- Carries a robot's horn and its gear between two arms, at 37 rpm.
- Datum (mm): z along the shaft from the robot's centreline.
- Bearings: bore 8, width 8, centred at z ±60. They must slide off.
- End walls at z ±67 limit the float.
- Horn: z −21 to 3. Gear: z 12.5 to 31.2. Both have 8.2 bores with one flat, 3.36 from the axis, on the same side; each goes on from its own end and needs a stop at its inner face. Epoxy then holds the horn; a locking screw in the gear's hub bears on the shaft's flat at z 28.1.
- Load: 100 N across the shaft at z −9, parallel to the bores' flats.
- Torque between horn and gear: 0.35 N m at stall, up to 1.2 N m if a knock meets a drive that won't turn back.
- It may break in a bout, so students must be able to make another cheaply.
- Ten a year and spares.

A cheap piece that students can remake points to dowel rod. Beech of 5/16 inch, 7.94 mm, has 0.06 mm of play in the 8 mm bearings. Dowel rod can vary by more than that and swells in damp, so each piece is tried in a bearing and sanded until it slides.

The knock bends it with 100 x 51 x 69 / 120 = 2,930 N mm, or 60 MPa on 49 mm³. Beech breaks at about 105. Twist is the weaker point: 1.2 N m gives 1,200 / 98 = 12 MPa of shear in the round part, about what beech bears along the grain, and a third more, 16 MPa, where the flats begin. Friction aside, it also presses one half of the flat in the gear, 2.3 x 18.7 mm with a lever of 1.15 mm, with 1,200 / (43 x 1.15) = 24 MPa, and beech crushes across the grain at about 10. So a knock against a drive that won't turn back is likely to split the dowel or round off its flat, and a spare must be at hand. That case needs a test. At stall, 0.35 N m, the two figures are 5 and 7 MPa, which beech bears.

The rod is sawn and faced to 132 mm, which leaves 1 mm at each end wall. Both ends have 0.5 mm chamfers.

One flat is milled in from each end, 7.2 mm across, to match the bores. They stop at z 3 and z 12.5. The 9.5 mm left round between them is the shoulder for horn and gear, so no collar or cross hole is needed. The flats lie parallel to the knock, where they take almost nothing from its bending section.

The part in CadQuery (millimetres):

```python
"""Weapon shaft. A flat runs in from each end; it lies along the horn, where a knock on a tooth bends the dowel least. The solid's z is the brief's; HORN_Y and GEAR_Y count the other way."""

import cadquery as cq

SHEET = 3  # every plate, panel and layer
ARM_Y = 46  # inner face
POCKET_LAYERS, SEAT_LAYERS = 3, 3
SEAT_Y = ARM_Y + POCKET_LAYERS * SHEET
STOP_Y = SEAT_Y + SEAT_LAYERS * SHEET
COVER_Y = STOP_Y + SHEET
GEAR_Y = -12.5
DOWEL_D = 7.94
DOWEL_CHAMFER = 0.5
DOWEL_FLAT, END_FLOAT = 7.2, 1  # across the driving flat, which looks toward -y; from each end to the end wall
DOWEL_L = 2 * (COVER_Y - END_FLOAT)
FLAT_R = DOWEL_FLAT - DOWEL_D / 2
HORN_Y, HORN_LAYERS = 21, 8  # right face
HORN_T = HORN_LAYERS * SHEET
COLLAR = (HORN_T - HORN_Y, -GEAR_Y)  # along the dowel: the length left round, against which horn and gear stop

shaft = (
    cq.Workplane("XY")
    .circle(DOWEL_D / 2)
    .extrude(DOWEL_L / 2, both=True)
    .faces("<Z or >Z")
    .edges()
    .chamfer(DOWEL_CHAMFER)
)
for z, end in zip(COLLAR, (-1, 1)):
    flat = (
        cq.Workplane("XY", origin=(0, -FLAT_R - DOWEL_D / 2, z))
        .rect(DOWEL_D, DOWEL_D)
        .extrude(end * DOWEL_L)
    )
    shaft = shaft.cut(flat)

result = shaft
```
